A tool hangs under a manipulator's forearm on this part, turns without end, and gets its air through it. Heights are from the forearm's top. The housing holds taper roller bearings 65 x 90 x 17 at -157 to -140 and 50 x 80 x 20 at -33 to -13, the upper one set by an M50 x 1.5 locknut. Between them, five 60 x 3 O-rings part four air grooves at -120, -104, -88 and -72. The tool's top plate lies at -205, with six M10 threads on a 92 mm circle and a 56 mm hole for four G1/4 fittings. A brake disc with a 78 mm bore surrounds the part at -172 to -162, and a cover closes the top at +2. The load is 7.5 kN, with 2.5 kN m of bending. We need 100.

The air ways weaken the spindle where it bends most, so it is turned from tempered 42CrMo4. Four 11.8 mm bores stand on a 28 mm circle, each ending at its own groove. They leave 8 mm between neighbours and 10 mm to the 60 mm land. There 2.5 kN m gives about 127 MPa, notches apart. The worst notch is the lowest 4 mm air hole. At its height the moment has dropped to 1.93 kN m, which gives 106 MPa in the 58.6 mm neck and up to three times that, about 320 MPa, at the hole's edge. In this size the steel yields at 550 MPa or more, so it holds.

The diameters step from 65 to 60 to 50 mm. The thread then passes the O-rings without touching them, and the lower bearing's cone slides over the land before it meets its seat. The upper cone's seat is 0.02 mm under size, so the locknut can set the play.

Each 4 mm air hole opens in a shallow neck, 58.6 mm across, where its edge can't cut an O-ring. The land is ground and hard chromed against wear. A 110 mm flange, 15 mm thick, takes the tool's six screws, and the 74 mm neck above it clears the brake disc.

CAD program (OpenSCAD, mm):

```openscad
// Swivel spindle. Stepped, so that the thread clears the seals and the lower cone clears their land; the air holes open in necks

$fn = 96;
eps = 0.01;

G14 = 13.16;
CLEAR_M10 = 11;
SHAFT_FIT = 0.03;
SET_PLAY = 0.02;
RAMP = 2;
SWIVEL_BEARING = [50, 80, 20];
SWIVEL_FOOT_BEARING = [65, 90, 17];  // ISO 355 taper roller bearing 32913
SWIVEL_LAND_D = 60;                  // the seals' land
SWIVEL_SEATS = [-140, -33];
SWIVEL_FOOT = -205;
SWIVEL_LAND_Z = [-139, -54];
AIR_NECK = [58.6, 9];
AIR_WAYS = [-120, -104, -88, -72];
AIR_PCD = 28;
SWIVEL_FOOT_PCD = 92;

seat = SWIVEL_BEARING[0];
width = SWIVEL_BEARING[2];
low = SWIVEL_SEATS[0];
high = SWIVEL_SEATS[1];
foot = SWIVEL_FOOT;
foot_height = 15;
tight = SWIVEL_FOOT_BEARING[0] + SHAFT_FIT;
loose = seat - SET_PLAY;
land = SWIVEL_LAND_D;
start = SWIVEL_LAND_Z[0];
end = SWIVEL_LAND_Z[1];
shoulder = low - SWIVEL_FOOT_BEARING[2];
relief = high + width - 1.5;
relief_d = seat - 2.4;
relief_width = 3;
top = high + width + 13;
neck = AIR_NECK[0];
half = AIR_NECK[1] / 2;

function toward(p, q, distance) = p + (q - p) * distance / norm(q - p);

function point(corner) = [corner[0] / 2, corner[1]];

// Rounds the corner where the diameter d meets a shoulder at z.
function root_radius(d, z, radius, steps = 8) = [
    for (k = [0 : steps])
        let (a = 270 - 90 * k / steps)
        [d + 2 * radius * (1 + cos(a)), z + radius * (1 + sin(a))]
];

// Revolves the half section through corners [diameter, z], or [diameter, z, chamfer], about Z.
module turned(corners) {
    n = len(corners);
    rotate_extrude()
        polygon([
            for (k = [0 : n - 1])
                let (
                    c = corners[k],
                    p = point(c),
                    before = point(corners[(k + n - 1) % n]),
                    after = point(corners[(k + 1) % n])
                )
                each len(c) == 3
                    ? [toward(p, before, c[2]), toward(p, after, c[2])]
                    : [p]
        ]);
}

// Blind hole upwards with the drill's point.
module drilled(d, depth) {
    rotate_extrude()
        polygon([[0, -eps], [d / 2, -eps], [d / 2, depth], [0, depth + 0.3 * d]]);
}

necks = [
    for (z = AIR_WAYS)
        each [
            [land, z - half],
            [neck, z - half + RAMP],
            [neck, z + half - RAMP],
            [land, z + half]
        ]
];

difference() {
    turned([
        [0, foot],
        [110, foot, 1],
        [110, foot + foot_height, 1],
        [74, foot + foot_height],
        [74, shoulder, 0.5],
        each root_radius(tight, shoulder, 1),
        [tight, start, 0.8],
        each root_radius(land, start, 1),
        each necks,
        [land, end],
        [loose, high - 3],
        [loose, relief - relief_width / 2],
        [relief_d, relief - relief_width / 2],
        [relief_d, relief + relief_width / 2],
        [seat, relief + relief_width / 2],
        [seat, top, 1.2],
        [0, top]
    ]);

    for (k = [0 : 5])
        rotate(60 * k)
            translate([SWIVEL_FOOT_PCD / 2, 0, foot - eps])
                cylinder(d = CLEAR_M10, h = foot_height + 2 * eps);

    for (k = [0 : len(AIR_WAYS) - 1]) {
        z = AIR_WAYS[k];
        rotate(90 * k) {
            translate([AIR_PCD / 2, 0, foot - eps])
                cylinder(d = G14, h = 12 + eps);
            translate([AIR_PCD / 2, 0, foot])
                drilled(11.8, z + 3 - foot);
            translate([AIR_PCD / 2, 0, z])
                rotate([0, 90, 0])
                    cylinder(d = 4, h = (land - AIR_PCD) / 2);
        }
    }
}
```
